Inside a small milling spindle, the inner rings of the nose and tail bearings must be held 68 apart on an 8 mm ground shaft. A screw in the shaft's end clamps rings and spacer together; allow 2 kN. All of it turns at 10,500 rpm, behind shielded bearings. The inner rings are 12.5 across, and fixed circlip lugs reach in to 14.6 across round the shaft. The part must run true enough not to shake the cutter. One goes in each spindle, 200 a year.

A plain tube does this, provided that its ends are square and its bore is close. I take drawn 6061-T6 bar, 12 across: it bears on nearly the whole width of the inner rings, stays off the outer parts of the bearings, and clears the circlips' lugs by 1.3. The outside then needs no turning.

The clamp's 2 kN over the 52 mm² of the chamfered ends is 39 MPa, far below what the alloy bears. Steel would be three times as heavy for no gain.

The bore is reamed right through to 8.02. The tube can then sit about 0.01 off centre. The bore's own place in the bar counts for more, since a drill wanders and the outside isn't turned true afterwards: a bore 0.05 off the bar's centre puts the tube's mass 0.09 off the bore's. Together that is 0.10; at 11.5 g and 10,500 rpm it pulls with about 1.4 N. This bends the 8 mm shaft by less than 0.001 between its bearings, which the cutter won't show. So each tube is turned on a close pin, and passes if its outside runs out by no more than 0.1 on the dial. The bore is drilled from both ends before reaming, because 68 is deep for an 8 mm drill. Chamfers of 0.3 round the outside keep burrs away from the rings' faces.

The model, in build123d:

```python
"""Bearing spacer."""

from build123d import *

BLOCK_H = 89
BEARING_W = 7
SPACER_D, SPACER_BORE, SPACER_CHAMFER, SPACER_L = 12, 8.02, 0.3, BLOCK_H - 3 * BEARING_W  # reamed, so that it runs true
UP = (Align.CENTER, Align.CENTER, Align.MIN)
outside = SPACER_D
bore = SPACER_BORE
height = SPACER_L
edge = SPACER_CHAMFER

with BuildPart() as part:
    Cylinder(outside / 2, height, align=UP)
    if edge:
        chamfer(part.edges().filter_by(GeomType.CIRCLE), edge)
    Hole(bore / 2)

result = part.part
```
